- What it is: the front half of the U-shaped bow that joins the two legs of a trombone's main tuning slide. A matching rear half meets it on the plane through both legs.
- Datum: the mouths of two ferrules, facing up, axes parallel and 111 mm apart.
- Ferrule bores for the bow: 16.1 mm on one side, 19.1 mm on the other, each 9.5 mm deep.
- The legs below have bores of 15 and 19 mm. The air column should grow gradually between them.
- Loads: the player pulls on the bow to tune; a 50 N knock may land on its crown.
- Shop limit: the tube bender takes parallel tube only.
- Needed: 150 a year.

A gradual bore means a tapered bow, and the bender can't make one. So the bow is split along its middle plane and each half is pressed from 0.5 mm C260 sheet. A half-round channel has no undercut and leaves the die freely. Its rim is trimmed to the seam, the halves are brazed, and the bow is balled out round.

The outside grows evenly from 16 to 20 mm, the bore from 15 to 19 mm, to match the legs. A large end made to suit the 19.1 mm ferrule would be 19 mm outside and 18 mm inside, and the air column would meet a 0.5 mm step all round at the large leg instead of growing gradually. So the designer of that ferrule is asked to bore it 20.1 mm for the bow instead of 19.1 mm. Both ends run on parallel for 9.3 mm to fill the ferrules, 0.2 mm short of their depth so that they don't bottom before the bow is square.

The corners have a 46 mm centre-line radius with a short flat between them, and the centre line rises 56 mm. If one leg of the finished bow took the whole knock, the 16 mm end would see 50 x 65 / 91 = 36 MPa, which is harmless.

CAD program (FreeCAD, mm):

```python
"""Bow front. Y points up out of the ferrules, whose mouths lie at y = 0, and Z to the front. The large end is at x = 0."""

import FreeCAD as App
import Part
from FreeCAD import Vector

WALL = 0.5
MAIN_LAP = 9.5
SPAN = 111  # between the ferrules' axes
BOW_LARGE, BOW_SMALL, BOW_R, BOW_RISE = 20, 16, 46, 56


def point_and_tangent(path, distance):
    """The point at a distance along the path's edges, and the direction there."""
    for edge in path:
        if distance <= edge.Length + 1e-7:
            break
        distance -= edge.Length
    parameter = edge.getParameterByLength(min(max(distance, 0), edge.Length))
    return edge.valueAt(parameter), edge.tangentAt(parameter)


def bow_body(wall=0, leg=MAIN_LAP - 0.2):
    """The tapered bow as a solid, less a wall."""
    steps = 20
    z_axis = Vector(0, 0, 1)
    shoulder = BOW_RISE - BOW_R
    path = [
        Part.makeLine(Vector(SPAN, 0, 0), Vector(SPAN, shoulder, 0)),
        Part.makeCircle(BOW_R, Vector(SPAN - BOW_R, shoulder, 0), z_axis, 0, 90),
        Part.makeLine(Vector(SPAN - BOW_R, BOW_RISE, 0), Vector(BOW_R, BOW_RISE, 0)),
        Part.makeCircle(BOW_R, Vector(BOW_R, shoulder, 0), z_axis, 90, 180),
        Part.makeLine(Vector(0, shoulder, 0), Vector(0, 0, 0)),
    ]
    length = sum(edge.Length for edge in path)
    sections = []
    for u in (k / steps for k in range(steps + 1)):
        point, tangent = point_and_tangent(path, u * length)
        radius = (BOW_SMALL + (BOW_LARGE - BOW_SMALL) * u) / 2 - wall
        circle = Part.Circle(point, tangent, radius)
        circle.XAxis = tangent.cross(z_axis)  # keeps the seam on the outside of the bend
        sections.append(Part.Wire(circle.toShape()))
    bow = Part.makeLoft(sections, True, False, False, 8)
    ends = [face for face in bow.Faces if isinstance(face.Surface, Part.Plane)]
    return bow.multiFuse([end.extrude(Vector(0, -leg, 0)) for end in ends])


upper_half = Part.makeBox(400, 400, 50, Vector(-200, -200, 0))

result = bow_body().cut(bow_body(WALL, MAIN_LAP + 1)).common(upper_half).removeSplitter()
Part.show(result)
```
